- Job: hold two satellite antennas 600 mm apart on a field robot's mast, so that it knows its heading.
- Datum: the mast's axis. The mast is a 35 mm square steel tube with 4 mm corner radii, and it runs on above the bar.
- Each antenna weighs 0.44 kg with its bolt and stands 300 mm to the side. A 5/8-11 bolt, 22 mm long, comes up from below into a 20 mm deep thread.
- Each antenna's cable socket points down 40 mm ahead of its axis. Keep the bar within 30 mm of the antennas' centre line there.
- Loads: jolts of 5 g, and a branch that pushes an antenna backward with 200 N.
- Outdoors, ten a year.

The antennas need one stiff line through the mast, so the bar is a single flat: S355, 6 mm thick, laser-cut to 50 by 690 mm and welded to the tube.

A 35.7 mm square hole lets the mast pass, even an oversize one. That leaves 7.15 mm of steel on each side, the weakest section. Under 5 g, antenna and bar bend it with 12.3 N m: 12,300 / 86 mm³ = 143 MPa, even if the weld helps nothing. The branch acts on the bar's width and gives only 56,500 / 1,590 = 36 MPa in bending.

A closer hole of 35.2 mm would be too tight for some masts: welded square tube may be up to 0.5 mm oversize, and 35.5 mm doesn't enter 35.2 mm. The hole's corners have a radius of only 3 mm, because the tube's may come a little sharper than 4 mm. A mast of true size has 0.35 mm of play a side and could turn by 1.5° in the hole, so the bar is clamped square to the mast both ways before it is tacked, and the weld fills the gap.

The 50 mm width stays clear of the cable sockets. Holes of 16.5 mm pass the antenna bolts, and 16 mm of thread is left above the plate. Two 6.6 mm holes lie near the ends.

The model, in build123d:

```python
"""Antenna bar, centred on the mast's axis; z is measured from the ground."""

from build123d import *

CLEAR = {2: 2.4, 2.5: 2.9, 3: 3.4, 4: 4.5, 5: 5.5, 6: 6.6, 8: 9, 10: 11, 12: 13.5, 16: 17.5, 20: 22}  # ISO 273 medium
MAST = 35
MAST_WALL = 2
MAST_OVER = 0.5  # welded square tube may be so much oversize
BAR_Z = 928
BAR = (50, 690)
BAR_T = 6
BAR_HOLE_Y = 330
ANTENNA_Y = 300

with BuildPart() as bar:
    with BuildSketch(Plane.XY.offset(BAR_Z)):
        RectangleRounded(*BAR, 3)
        RectangleRounded(MAST + MAST_OVER + 0.2, MAST + MAST_OVER + 0.2, 1.5 * MAST_WALL, mode=Mode.SUBTRACT)  # its corners are sharper than the tube's
        with GridLocations(0, 2 * ANTENNA_Y, 1, 2):
            Circle(8.25, mode=Mode.SUBTRACT)
        with GridLocations(0, 2 * BAR_HOLE_Y, 1, 2):
            Circle(CLEAR[6] / 2, mode=Mode.SUBTRACT)
    extrude(amount=BAR_T)

result = bar.part
```
